This cover closes the battery bay in a small robot's belly and holds up four AA cells, 92 g in all. Measured from the hinge axis, which runs across the robot, the belly's outer face is 2.35 mm below and the cells' undersides 0.3 below; the cover's recess is 1.5 deep, 31.9 wide and ends 113.9 behind, with a side pocket 4.5 long and 2 deep on each edge, centred 54.5 behind. A 2 mm pan-head screw enters a boss 120 behind, in a round-ended recess 7.5 wide and 8.8 long, drawn out 1.3 to the rear for a fingernail, that reaches 0.85 above the axis and joins the main one through a 6.5 channel. The hinge seats are 2.65 mm bores starting 17.7 either side of the centreline, open downward through springy throats 1.2 wide; the cover snaps in at 90 degrees and opens to 145, past a switch knob that sweeps 6 wide and reaches 4.9 from the axis. Indoor use; 50,000 a year.

The cover must snap in at one angle only and then stay. I give each hinge pin a 2.4 mm round section with flats 1.5 apart. At 90 degrees the flats face the throat's sides and spread it by 0.3 mm; shut, the pin lies 2.4 mm wide over a 1.2 mm throat and cannot drop out. The pins reach 19 mm from the centreline, 1.3 mm into their seats.

It is one ABS injection moulding, so pins, plate and screw lug come together. The plate is 1.5 mm thick, flush with the belly, and 31.4 wide for 0.25 mm of gap a side. Ribs 0.5 mm high stiffen it and stop 0.05 mm under the cells. Two side tabs sit in the pockets.

At the lug the screw's head is sunk 1.8 mm, and a boss behind it leaves 1.4 mm of plastic under the head. The front edge has a notch 7 mm wide and 5.3 deep, which clears the switch knob as the door swings.

The part in CadQuery (millimetres):

```python
"""Door. Its origin lies on the hinge axis."""

import math
import cadquery as cq

DRAFT = 0.6  # degrees, on the screw boss only; the other faces are short and straight
LEAN = math.tan(math.radians(DRAFT))
SIDES = {"right": -1, "left": 1}
WALL = 1.5
BELLY = 8.5
FLOOR = BELLY + WALL
EJECTOR_D, EJECTOR_DEEP = 4, 0.2
BAY_REAR = 37.5
BAY_FRONT = 144.7
DOOR_REAR = 36.4
DOOR_HALF = 15.7
DOOR_NECK = 5.5
DOOR_NECK_HALF = 14.6
DOOR_NOTCH = 5.3
DOOR_TAB_X, DOOR_TAB, DOOR_RIB_H, DOOR_RIB_Y, DOOR_RIB_X = 95.5, (4, 2), 0.5, 5, (62, 93, 127)
DOOR_RIB, DOOR_EJECTORS, DOOR_EJECTOR_Y = 0.9, (42, 66, 89, 122, 141.5), 11
HINGE_X = 150
HINGE_Z = 10.85
HINGE_D = 2.4
HINGE_FLATS = 1.5
HINGE_HALF = 19
LUG_X = 30
DOOR_LUG_D = 7
DOOR_LUG_TOP = 11.7
DOOR_SCREW_SEAT = 10.3
DOOR_BOSS_D = 5.8
KNOB = 3
SWITCH_TRAVEL = 3
SCREW_D = 2


def post(x, y, foot, top, d):
    """A drafted round post, d across at its top."""
    cone = cq.Solid.makeCone(d / 2 + LEAN * (top - foot), d / 2, top - foot, cq.Vector(x, y, foot))
    return cq.Workplane(obj=cone)


def rod(x, y, foot, top, d):
    """A plain cylinder: a pin or a short seat."""
    return cq.Workplane("XY", origin=(x, y, foot)).circle(d / 2).extrude(top - foot)


face, back = BELLY - HINGE_Z, FLOOR - HINGE_Z
rear, lug = DOOR_REAR - HINGE_X, LUG_X - HINGE_X
base = cq.Workplane("XY", origin=(0, 0, face))
inside = cq.Workplane("XY", origin=(0, 0, back))

edge = [(rear, DOOR_HALF), (-DOOR_NECK, DOOR_HALF), (-DOOR_NECK, DOOR_NECK_HALF), (0, DOOR_NECK_HALF)]
tab = (
    base.center(DOOR_TAB_X - HINGE_X, 0)
    .rect(DOOR_TAB[0], 2 * (DOOR_HALF + DOOR_TAB[1]))
    .extrude(WALL)
    .edges("|Z")
    .fillet(1)
)
door = (
    base.polyline([(x, -y) for x, y in edge] + edge[::-1])
    .close()
    .extrude(WALL)
    .union(tab)
    .union(base.center((lug + rear) / 2, 0).rect(rear - lug, DOOR_LUG_D - 1).extrude(WALL))
    .union(rod(lug, 0, face, back, DOOR_LUG_D))
    .cut(base.rect(2 * DOOR_NOTCH, KNOB + SWITCH_TRAVEL + 1).extrude(WALL))  # clears the switch's knob as the door opens
)

long_ribs = (
    inside.pushPoints([
        ((BAY_REAR + BAY_FRONT) / 2 - HINGE_X, side * y)
        for side in SIDES.values()
        for y in (DOOR_RIB_Y, DOOR_NECK_HALF - DOOR_RIB / 2)
    ])
    .rect(BAY_FRONT - BAY_REAR - 2, DOOR_RIB)
    .extrude(DOOR_RIB_H)
)
cross_ribs = (
    inside.pushPoints([(x - HINGE_X, 0) for x in (BAY_REAR + 1 + DOOR_RIB / 2, *DOOR_RIB_X)])
    .rect(DOOR_RIB, 2 * DOOR_NECK_HALF)
    .extrude(DOOR_RIB_H)
)
ejectors = (
    inside.pushPoints([(x - HINGE_X, side * DOOR_EJECTOR_Y) for x in DOOR_EJECTORS for side in SIDES.values()])
    .circle(EJECTOR_D / 2)
    .extrude(-EJECTOR_DEEP)
)
door = door.union(long_ribs).union(cross_ribs).cut(ejectors)

door = (
    door.union(post(lug, 0, back, DOOR_LUG_TOP - HINGE_Z, DOOR_BOSS_D))
    .cut(rod(lug, 0, face, DOOR_SCREW_SEAT - HINGE_Z, 4.1))
    .cut(rod(lug, 0, face, 1, SCREW_D + 0.3))
)

flat_z = HINGE_FLATS / 2
flat_x = math.sqrt((HINGE_D / 2) ** 2 - flat_z**2)
for side in SIDES.values():
    cheek = base.center(0, side * (DOOR_NECK_HALF - 1.5)).rect(HINGE_D, 3).extrude(HINGE_FLATS / 2 - face)
    pin = (
        cq.Workplane("XZ", origin=(0, side * (DOOR_NECK_HALF + HINGE_HALF) / 2, 0))
        .moveTo(-flat_x, -flat_z)
        .lineTo(flat_x, -flat_z)
        .threePointArc((HINGE_D / 2, 0), (flat_x, flat_z))
        .lineTo(-flat_x, flat_z)
        .threePointArc((-HINGE_D / 2, 0), (-flat_x, -flat_z))
        .close()
        .extrude((HINGE_HALF - DOOR_NECK_HALF) / 2, both=True)
    )
    door = door.union(cheek).union(pin)

result = door
```
